Design the fixed half of the end stop for a robot's vertical axis. Heights are from the fixed flange that it stands on, angles from its own middle.

- The flange takes M5 screws at radius 66 mm, at +15° and -15°. A hardened 6 mm pin stands 5 mm out of it at 0° on the same radius.
- A turning casting passes 9 mm above the flange. Its ring groove is 11 mm wide, centred on radius 66 mm, with its floor at 17.5 mm.
- In that groove travels a steel tooth, 8.4 mm wide and spanning 8°, whose underside is at 10.5 mm.
- The axis must turn 344° between contacts.
- Each hit gives up to 10 kN along the circle, from either side.
- 600 a year, in a greased, closed space.

Two teeth that leave 344° may share only 16°, so this one spans 8° as well. It rises to 17 mm, 0.5 mm under the groove's floor, and meets the other over 6.5 mm of height.

At 10 kN, 3.75 mm above its root, the tooth sees 37,500 / 141 = 266 MPa in bending. Mild steel would yield, so it is milled from 42CrMo4 and zinc plated.

Below the tooth the dog widens in steps: ±10° from 5 to 10 mm, and a sole of ±20°, 5 mm thick. The long sole spreads the tipping moment of about 137 N m. Its thickness is set by the screws: an M5 head on it ends at 10 mm, 0.5 mm below the passing tooth. All steps are 10 mm wide, to run in the 11 mm groove.

A 6.02 mm reamed hole in the sole takes the pin, which carries the blow in shear, so the two screws only hold the dog down.

CAD program (FreeCAD, mm):

```python
"""J1 stop dog."""

import math
import FreeCAD as App
import Part
from FreeCAD import Vector

SIDES = (1, -1)  # left, right
LIMITS = dict(J1=(-170, 170))
CLEAR = {3: 3.4, 4: 4.5, 5: 5.5, 6: 6.6, 8: 9, 10: 11}
SLIP = 0.04
GEAR_PCD, GEAR_N, GEAR_SCREW = 132, 12, 5
OVERRUN = 2
STOP_D, STOP_R = 6, 66
TOOTH_HALF = (180 - LIMITS["J1"][1] - OVERRUN) / 2  # the J1 dog and the slider that it strikes share the degrees that J1 does not turn
DOG_W, DOG_STEPS = 10, [(20, 0, 5), (10, 5, 10), (TOOTH_HALF, 10, 17)]  # half angle and heights of sole, shoulder and tooth
PIN_DEPTH = 6


def on_track(r, width, half, z):
    """A sector seen from its own middle, with x away from the axis."""
    def point(radius, turn):
        t = math.radians(turn)
        return Vector(radius * math.cos(t) - r, radius * math.sin(t), z)

    outer = [point(r + width / 2, turn) for turn in (-half, 0, half)]
    inner = [point(r - width / 2, turn) for turn in (half, 0, -half)]
    return Part.Wire([
        Part.Arc(*outer).toShape(),
        Part.LineSegment(outer[2], inner[0]).toShape(),
        Part.Arc(*inner).toShape(),
        Part.LineSegment(inner[2], outer[0]).toShape(),
    ])


layers = [Part.Face(on_track(STOP_R, DOG_W, half, foot)).extrude(Vector(0, 0, top - foot))
          for half, foot, top in DOG_STEPS]
dog = layers[0].multiFuse(layers[1:]).removeSplitter()

# pin hole, reamed from below
pin_r = (STOP_D + SLIP / 2) / 2
dog = dog.cut(Part.makeCylinder(pin_r, PIN_DEPTH))
dog = dog.cut(Part.makeCylinder(pin_r - 0.1, PIN_DEPTH + 0.6))

# screws
turn = math.radians(180 / GEAR_N)
for s in SIDES:
    centre = Vector(GEAR_PCD / 2 * math.cos(turn) - STOP_R, s * GEAR_PCD / 2 * math.sin(turn), 0)
    dog = dog.cut(Part.makeCylinder(CLEAR[GEAR_SCREW] / 2, DOG_STEPS[0][2] + 0.5, centre))

result = dog
Part.show(result)
```
